One passive link per toy, 100,000 a year, joins the right elbow of a drawing robot to its pen, 112 mm away, and alone keeps the pen holder upright. Heights count from the middle of the link: at the elbow an upper arm lies above, its face at 2.7 mm, with a post about 5.4 mm across that points down to a height of 0.5 mm, a ring-shaped recess 11.4 mm wide and 3 mm deep round it, and a screw with an 8 mm flange at the post's end; at the pen, a holder's sleeve about 17.3 mm across, narrowing downward by 0.55° a side, comes from above and ends at -1.2 mm, a 14.8 mm spigot rises inside it from a flange at -2.7 mm, and another link's ring turns on the sleeve from 8.16 mm up. Holder and pen weigh 14 g, and the joint at the elbow must turn freely for the toy's life.

Sag at the pen decides the section. A solid ABS bar of 10 x 5.4 mm with rounded sides droops 0.137 N x (112 mm)³ / (3 x 2,200 MPa x 102 mm⁴) = 0.3 mm under holder and pen. It is moulded flat and flares into both bosses.

The pivot needs length against tipping. A sleeve rises 2.7 mm into the upper arm's recess, so the bore is 4.8 mm long, with 0.1 mm of play. Below it, a pocket hides the screw's flange and has a ledge for a flush cap.

The pen's ring is 10.8 mm tall and 21.2 mm wide, so that it grips the holder over a long seat and reaches up to the other link. Its bore has the sleeve's taper and is 0.1 mm tight, with a lead-in at the top. A 1.5 mm ledge at the bottom stops the sleeve and rests on the flange.

The model, in CadQuery:

```python
"""Right forearm."""

import math
import cadquery as cq

ARM_W = 10
ARM_T = 5.4
RUNNING = 0.1  # across the greased elbow
END_PLAY, ARM_GAP = 0.1, 0.03  # along each pivot, and the part of it that lies between the stacked bosses
ELBOW_D, ELBOW_EDGE, ELBOW_CAP_D, BLEND = 15.8, 0.7, 10.4, 1
PIVOT_D, SLEEVE_D, ELBOW_WEB, ELBOW_FLANGE, ELBOW_CAP_T = 5.4, 8.4, 2.1, 8, 1.3
FOREARM_L = 112
RING_D, RING_BORE, RING_LEDGE = 21.2, 17.4, 1.5
SPIGOT_D = 14.8
SLEEVE_TAPER = 0.55
PLASTIC_PRESS = 0.1
LEVEL = ARM_T + ARM_GAP
HOLDER_FOOT = 1.5 * ARM_T + END_PLAY


def peg(x, d, z0, z1, draft=0.5):
    """Round bosses or holes, d across at z0, that narrow toward z1 by the draft (or widen, if it is negative)."""
    h = abs(z1 - z0)
    way = 1 if z1 > z0 else -1
    tip = d / 2 - h * math.tan(math.radians(draft))
    return cq.Workplane(obj=cq.Solid.makeCone(d / 2, tip, h, cq.Vector(x, 0, z0), cq.Vector(0, 0, way)))


def bar(x0, x1, t=ARM_T):
    """A straight arm along x with fully rounded sides."""
    return cq.Workplane("YZ", origin=(x0, 0, 0)).slot2D(ARM_W, t).extrude(x1 - x0)


def disc(x, d, z0, z1, soft=False):
    """A joint's boss, widest at z = 0, with broken edges. soft rounds its lower edge."""
    lean = math.tan(math.radians(0.6))
    r0, r1 = d / 2 - abs(z0) * lean, d / 2 - abs(z1) * lean
    if soft:
        corner = [(r0 - 1.5 * ELBOW_EDGE, z0), (r0, z0 + ELBOW_EDGE / 3)]
    else:
        corner = [(r0 - 0.25, z0), (r0, z0 + 0.25)]
    points = [(0, z0), *corner, (d / 2, 0), (r1, z1 - 0.25), (r1 - 0.25, z1), (0, z1), (0, z0)]
    profile = cq.Sketch().polygon(points)
    if soft:
        rim = cq.selectors.NearestToPointSelector((*corner[1], 0))
        profile = profile.vertices(rim).fillet(ELBOW_EDGE).reset()
    return cq.Workplane("XZ", origin=(x, 0, 0)).placeSketch(profile).revolve(360, (0, 0, 0), (0, 1, 0))


def blend(x, d, way):
    """Where a bar leaves its boss, it flares into it."""
    root = math.sqrt((d / 2) ** 2 - (ARM_W / 2 + BLEND) ** 2)
    on = cq.Plane(origin=(x + way * root, 0, 0), xDir=(0, way, 0), normal=(way, 0, 0))
    ends = [
        cq.Workplane(on)
        .workplane(offset=out * BLEND)
        .slot2D(ARM_W + 2 * BLEND * flare - 0.1, ARM_T - 0.2)
        .val()
        for out, flare in ((0, 1), (1, 0.35), (2.5, -0.1))
    ]
    return cq.Workplane(obj=cq.Solid.makeLoft(ends))


def pivot_d(z):
    """The elbow's post, z past the face of the upper arm."""
    return PIVOT_D - 2 * z * math.tan(math.radians(0.5))


def sleeve_r(z):
    """The outside of the holder top's sleeve, z above the middle of the upper arms."""
    return RING_BORE / 2 - (HOLDER_FOOT - z) * math.tan(math.radians(SLEEVE_TAPER))


def forearm():
    """From the elbow at the origin to the pen's ring, which is tall and pressed on the holder's sleeve."""
    half = ARM_T / 2
    top = half + LEVEL
    end = 2 * half
    bore = 2 * sleeve_r(top - LEVEL) - PLASTIC_PRESS
    cap = cq.Workplane("XY", origin=(0, 0, -half)).circle(ELBOW_CAP_D / 2).extrude(ELBOW_CAP_T)
    return (
        bar(0, FOREARM_L)
        .union(blend(0, ELBOW_D, 1))
        .union(blend(FOREARM_L, RING_D, -1))
        .union(disc(0, ELBOW_D, -half, half, soft=True))
        .union(disc(FOREARM_L, RING_D, -half, top))
        .union(peg(0, SLEEVE_D, half, end, 1))
        .cut(peg(0, pivot_d(ARM_GAP - half) + RUNNING, end, -half))
        .cut(peg(0, PIVOT_D + 0.7, end, end - 0.4, 45))
        .cut(cap)
        .cut(peg(0, ELBOW_FLANGE + 0.6, -half, half - ELBOW_WEB))
        .cut(peg(FOREARM_L, bore, top, -half + RING_LEDGE, SLEEVE_TAPER))
        # a lead-in, and a ledge that lies between the sleeve's end and the pen tube's flange
        .cut(peg(FOREARM_L, bore + 0.6, top, top - 0.6, 30))
        .cut(peg(FOREARM_L, SPIGOT_D + 0.6, -half, 0, 8))
    )


result = forearm()
```
